A robot's tilting wrist hangs between two cheeks. A reducer carries it on one side; your part is the pivot on the other.

Measure from the cheek's outer face, inward. The cheek is 11 mm thick and has a 63 mm bore and four M4 threads on a 71 mm circle. The wrist's flank runs 12.5 mm in. A ball bearing, 45 × 58 × 7 mm, with rubber seals on both sides, is pressed into it and lies from 13.5 to 20.5 mm. The pivot line is set by the reducer opposite, so the cheek's bore may be slightly off it.

Two motor leads, 4 mm thick, pass through the middle and flex as the wrist swings ±115°. Outside, the bay is 83 mm across, and the leads' loop begins 13 mm from the face. The radial load is up to 600 N. Oil mist and lint get in at the gap. Build rate: 1,000 a year.

The reducer opposite sets the axis, so the spigot must not fight it. Its body is 62.7 mm in the cheek's 63 mm bore. The bearing centres it first, and then the four M4 screws clamp its flange.

The journal is 0.02 mm under 45 mm, so the bearing's inner ring slides on. A 49 mm collar stands 0.5 mm short of the ring, which leaves the bearing free to float while the reducer alone holds the wrist sideways. The collar also stays clear of the bearing's outer ring. The bearing's own seals keep mist and lint from its balls, and the clamped flange closes the cheek's bore, so the spigot needs no seal of its own.

A 32 mm bore takes the leads. Both mouths are flared, so that no sharp edge rubs the leads as they twist. The journal still has a 6.5 mm wall, ample for 600 N.

The flange is 79 mm across and 6 mm thick. With its screw heads it rises 10 mm, under the leads' loop. All faces are round about one axis, so the part is turned from C45 steel and then drilled.

CAD program (build123d, mm):

```python
"""Spigot of the wrist's tilt axis (J5). The cheek's outer face is z = 0 and Z points outward, so depths into the cheek are negative."""

import math
from dataclasses import dataclass
from build123d import *

LEAD_IN = 0.6  # chamfer at the mouth of a seat
TIGHT, SLIDING = 0.015, 0.02  # bearing seats: the ring that turns against its load is pressed (k5, M6) against a shoulder, the other floats
PITCH = {3: 0.5, 4: 0.7, 5: 0.8, 6: 1, 8: 1.25, 10: 1.5, 12: 1.75, 14: 2}
CLEAR = {3: 3.4, 4: 4.5, 5: 5.5, 6: 6.6, 8: 9, 10: 11, 12: 13.5, 14: 15.5}


def sin(degrees):
    return math.sin(math.radians(degrees))


def cos(degrees):
    return math.cos(math.radians(degrees))


def top(z, x=0, y=0):
    return Plane((x, y, z), (1, 0, 0), (0, 0, 1))


def right(y, x=0, z=0):
    return Plane((x, y, z), (1, 0, 0), (0, -1, 0))


def ring(circle, count, start=0):
    """Spots evenly spaced on a bolt circle of that diameter."""
    return tuple((circle / 2 * cos(start + 360 * k / count), circle / 2 * sin(start + 360 * k / count)) for k in range(count))


@dataclass(frozen=True)
class Holes:
    """Holes sunk into a face. kind: "flat" (counterbore), "drilled" (through), "tapped" or "reamed" (blind), "tapped through" or "reamed through"."""
    face: Plane
    spots: tuple
    d: float
    depth: float
    kind: str = "drilled"
    fine: float = 0  # pitch of a fine thread

    @property
    def pitch(self):
        return self.fine or PITCH[self.d]

    @property
    def core(self):
        """Tap drill."""
        return round(self.d - self.pitch + 0.001, 1)

    @property
    def drill_depth(self):
        return self.depth + 2 * self.pitch

    def places(self, lift=0):
        return [self.face.location * Pos(u, v, lift) for u, v in self.spots]

    def threads(self):
        return [{"male": False, "d": self.d, "pitch": self.pitch, "from": list(p.position), "to": list(q.position)}
                for p, q in zip(self.places(), self.places(-self.depth))]


def tapped_through(face, spots, size, depth, fine=0):
    return Holes(face, spots, size, depth, "tapped through", fine)


def clear(face, spots, size, depth):
    return Holes(face, spots, CLEAR[size], depth)


@dataclass(frozen=True)
class Bore:
    """A stepped bore in a face: (diameter, depth) from the mouth inward; a third figure is the lead-in of a seat."""
    face: Plane
    steps: tuple

    def profile(self):
        points, level = [(0, 0)], 0
        for d, depth, *lead in self.steps:
            points += [(d / 2 + lead[0], -level), (d / 2, -level - lead[0])] if lead else [(d / 2, -level)]
            points.append((d / 2, -depth))
            level = depth
        return points + [(0, -level)]


def turn(profile, face=Plane.XY, mode=Mode.ADD):
    """Revolves a profile of (radius, height) about the normal of a face."""
    with BuildSketch(Plane(face.origin, face.x_dir, -face.y_dir)) as half:
        Polygon(*profile, align=None)
    revolve(half.sketch, Axis(face.origin, face.z_dir), mode=mode)


def drill(*patterns):
    tools = []
    for holes in patterns:
        profile = [(0, 0), (holes.d / 2, 0), (holes.d / 2, -holes.depth), (0, -holes.depth)]
        if holes.kind == "tapped":  # the tap drill runs on below the thread and ends in its point
            profile[3:] = [(holes.core / 2, -holes.depth), (holes.core / 2, -holes.drill_depth), (0, -holes.drill_depth - 0.18 * holes.core)]
        with BuildPart(mode=Mode.PRIVATE) as tool:
            turn(profile)
        tools += [place * tool.part.solid() for place in holes.places()]
    add(tools, mode=Mode.SUBTRACT)


def spool(outside, inside):
    """The profile of a turned piece from two lists of (diameter, z), both in rising z."""
    return [(d / 2, z) for d, z in (*outside, *reversed(inside))]


CUP_FLANGE_D = 79
CUP_BODY_D = 63
CUP_CASE_SPOTS = ring(71, 8, 22.5)
BIG_BEARING = (45, 58, 7)
FORK_GAP = 41
BAY_FLOOR = 52
SPIGOT_TAPS = tapped_through(right(-BAY_FLOOR), CUP_CASE_SPOTS[::2], 4, BAY_FLOOR - FORK_GAP)
TILT_HALF = 39.5
TILT_ROOM_HALF = 28
J5_BEARING_SEAT = Bore(right(-TILT_HALF), ((BIG_BEARING[1] - TIGHT, 8, LEAD_IN), (54, TILT_HALF - TILT_ROOM_HALF)))
SPIGOT_T, SPIGOT_BORE = 6, 32
SPIGOT_PLAY, SPIGOT_FLOAT = 0.3, 0.5  # its bearing centres it before its screws are tightened, and floats along it


def lathe(shape):
    turn(spool(*shape))


SPIGOT_END = TILT_HALF - J5_BEARING_SEAT.steps[0][1] - BAY_FLOOR
SPIGOT_SHOULDER = SPIGOT_END + BIG_BEARING[2] + SPIGOT_FLOAT
SPIGOT_SHAPE = ([(BIG_BEARING[0] - 1, SPIGOT_END), (BIG_BEARING[0] - SLIDING, SPIGOT_END + 0.5), (BIG_BEARING[0] - SLIDING, SPIGOT_SHOULDER),
                 (49, SPIGOT_SHOULDER), (49, FORK_GAP - BAY_FLOOR),
                 (CUP_BODY_D - 1.5, FORK_GAP - BAY_FLOOR), (CUP_BODY_D - SPIGOT_PLAY, FORK_GAP - BAY_FLOOR + 0.6), (CUP_BODY_D - SPIGOT_PLAY, 0),
                 (CUP_FLANGE_D, 0), (CUP_FLANGE_D, SPIGOT_T)],
                [(SPIGOT_BORE + 4, SPIGOT_END), (SPIGOT_BORE, SPIGOT_END + 2), (SPIGOT_BORE, SPIGOT_T - 4), (SPIGOT_BORE + 8, SPIGOT_T)])
SPIGOT_BOLTS = clear(top(SPIGOT_T), SPIGOT_TAPS.spots, 4, SPIGOT_T)

with BuildPart() as spigot:
    lathe(SPIGOT_SHAPE)
    drill(SPIGOT_BOLTS)

result = spigot.part
```
